Six rollers form one row of an omni wheel. Design the plate that holds them round the hub. Datum: the hub's end face and axis.

The hub is 40 mm across, with a pilot 20 mm in diameter and 3 mm high, and has three M4 threads on a 30 mm circle. An M5 screw in the middle pulls plate and hub onto the axle.

The rollers come in U-shaped brackets, one every 60°. The hub's three threads are 120° apart, each midway between two brackets, so that this row stands 30° from the wheel's other row. Each bracket has a base, 71.6 mm long with its bends, that must seat 66 mm from the axis, square to the radius and centred 4 mm outside the hub's face. M4 × 8 screws, 26 mm either side of its middle, enter through the 2 mm base towards the axis.

One roller may carry 80 N from the floor. Torque peaks at 5 N m. The robot has to be lifted by one person, so grams count. Six plates a year, for dry rooms.

Six flat seats at 66 mm make a hexagon, so the plate's own edges can be the seats. No lugs are needed. I mill it from 6061-T6, 8 mm thick: the M4 threads in the edges then have 2 mm of metal on both sides. They are 8 mm deep, for screws that enter by 6 mm.

Solid, the plate would weigh about 326 g. A pocket from the hub side, between radii of 20 and 60 mm, removes 171 g. It leaves a full-thickness rim for the threads and a 40 mm boss for the hub. The web is 1.5 mm thick, and 2.5 mm inside a radius of 33 mm, where sideways knocks bend it most. Peak torque shears it by less than 1 N/mm².

A recess 3.5 mm deep centres the plate on the pilot without touching its end. Three 4.5 mm holes and one of 5.5 mm take the screws.

CAD program (CadQuery, mm):

```python
"""Outer carrier."""

from math import cos, radians, sin, tan
import cadquery as cq

ROLLERS = 6
STAGGER = 180 / ROLLERS
BRACKET_HOLES = (-26, 26)  # close to the bracket's bends
CARRIER_APOTHEM, CARRIER_T, CARRIER_CORNER = 66, 8, 2
POCKET_IN_R, POCKET_STEP_R, POCKET_OUT_R = 20, 33, 60
POCKET_DEPTHS = (5.5, 6.5)  # inside and outside the step
HUB_PILOT_D = 20
HUB_RECESS = 3.5
HUB_SCREW_R, HUB_SCREW_ANGLES = 15, (30, 150, 270)
CLEAR_M4 = 4.5
CLEAR_M5 = 5.5
TAP_DRILL = {4: 3.3, 5: 4.2}
SHORT_THREAD = (8, 9.5)
LEAD_IN = 0.5


def polar(r, angle):
    return r * cos(radians(angle)), r * sin(radians(angle))


def circle_of(r, angles):
    return [polar(r, a) for a in angles]


def tapped_hole(d, thread, drilled):
    """The room of a blind tapped hole, from z = 0 down."""
    core = TAP_DRILL[d] / 2
    return (
        cq.Workplane("XZ")
        .polyline([(0, 0), (d / 2, 0), (d / 2, -thread), (core, -thread), (core, -drilled), (0, -drilled - core / tan(radians(59)))])
        .close()
        .revolve(360, (0, 0), (0, 1))
    )


HUB_OUTER_HOLES = circle_of(HUB_SCREW_R, HUB_SCREW_ANGLES)

plate = (
    cq.Workplane("XY")
    .polygon(ROLLERS, 2 * CARRIER_APOTHEM / cos(radians(STAGGER)))
    .extrude(CARRIER_T)
    .edges("|Z")
    .fillet(CARRIER_CORNER)
    .rotate((0, 0, 0), (0, 0, 1), STAGGER)
)
for inside, depth in zip((POCKET_IN_R, POCKET_STEP_R), POCKET_DEPTHS):
    plate = plate.cut(cq.Workplane("XY").circle(POCKET_OUT_R).circle(inside).extrude(depth))

pilot_r = HUB_PILOT_D / 2
pilot = (
    cq.Workplane("XZ")
    .polyline([(0, 0), (pilot_r + LEAD_IN, 0), (pilot_r, LEAD_IN), (pilot_r, HUB_RECESS), (0, HUB_RECESS)])
    .close()
    .revolve(360, (0, 0), (0, 1))
)
plate = (
    plate.cut(pilot)
    .cut(cq.Workplane("XY").circle(CLEAR_M5 / 2).extrude(CARRIER_T))
    .cut(cq.Workplane("XY").pushPoints(HUB_OUTER_HOLES).circle(CLEAR_M4 / 2).extrude(CARRIER_T))
)

bracket_hole = tapped_hole(4, *SHORT_THREAD).rotate((0, 0, 0), (0, 1, 0), 90)
for k in range(ROLLERS):
    for y in BRACKET_HOLES:
        plate = plate.cut(
            bracket_hole.translate((CARRIER_APOTHEM, y, CARRIER_T / 2))
            .rotate((0, 0, 0), (0, 0, 1), 360 / ROLLERS * k)
        )

result = plate
```
